Two arms of a six-rotor craft never fold. This piece joins such a rotor to the centre and hides its leads. Distances run outward from the craft's centre, in mm.

- Three split clamps with 25 mm bores grip it at 30 to 38, 66 to 74 and 92 to 102.
- The motor mount grips it from 339 to 355 and from 363 outward; its end wall is at 379.
- A 2 mm spring pin enters from above at 70, and another at 347.
- A circuit board at the centre reaches out to 27.5, at the height of the arm.
- Inside run two 2.6 mm leads and one of 1.8 mm. A plug 13.6 × 5.2 mm in section, set 4.1 mm below the axis, lies from 342 to 364.
- The rotor at 405 lifts with 19 N and twists with up to 0.75 N m.
- Outdoors, dry; 1,000 a year.

The clamps ask for a round 25 mm outside and the leads for a hollow inside, so this is stock tube, sawn and drilled. Phenolic laminate insulates the leads it carries.

With a 1 mm wall the section modulus is 435 mm³. The worst bending is at the outer clamp's face: 19 N × 303 mm = 5.8 N m, or 13 MPa. Strength is ample. Stiffness is the weak side, as the tip rises about 4 mm at 8 GPa. The 23 mm bore clears the plug.

The length is 350 mm, from the mount's end wall back to 29 mm. That is 1 mm past the inner clamp, so the clamp grips over its whole width, and still 1.5 mm clear of the board.

The pin holes lie 41 and 318 mm from the inner end. Each goes through both walls, so the tube fits either way up.

The part in CadQuery (millimetres):

```python
"""Fixed arm tube, stood on its inner end: z = 0 lies 29 mm out from the craft's centre, and the upright pins run along x."""

import cadquery as cq

ROTOR_R = 405  # hub to rotor axis
TUBE_D, TUBE_WALL = 25, 1
TUBE_END = 379  # hub to the outer end of every arm tube
FIXED_TUBE_L = 350
PEG_D = 2
CLAMP_X = (34, 70, 97)
SADDLES = ((-66, -50), (-42, -24))
MOUNT_PEG_X = sum(SADDLES[0]) / 2


def tube(d, length, wall=TUBE_WALL):
    return cq.Workplane("XY").circle(d / 2).circle(d / 2 - wall).extrude(length)


FIXED_PEGS = [x - TUBE_END + FIXED_TUBE_L for x in (CLAMP_X[1], ROTOR_R + MOUNT_PEG_X)]  # from the tube's inner end
length = FIXED_TUBE_L
pegs = FIXED_PEGS

peg_holes = (
    cq.Workplane("YZ")
    .pushPoints([(0, z) for z in pegs])
    .circle(PEG_D / 2)
    .extrude(TUBE_D, both=True)
)
arm = tube(TUBE_D, length).cut(peg_holes)

result = arm
```
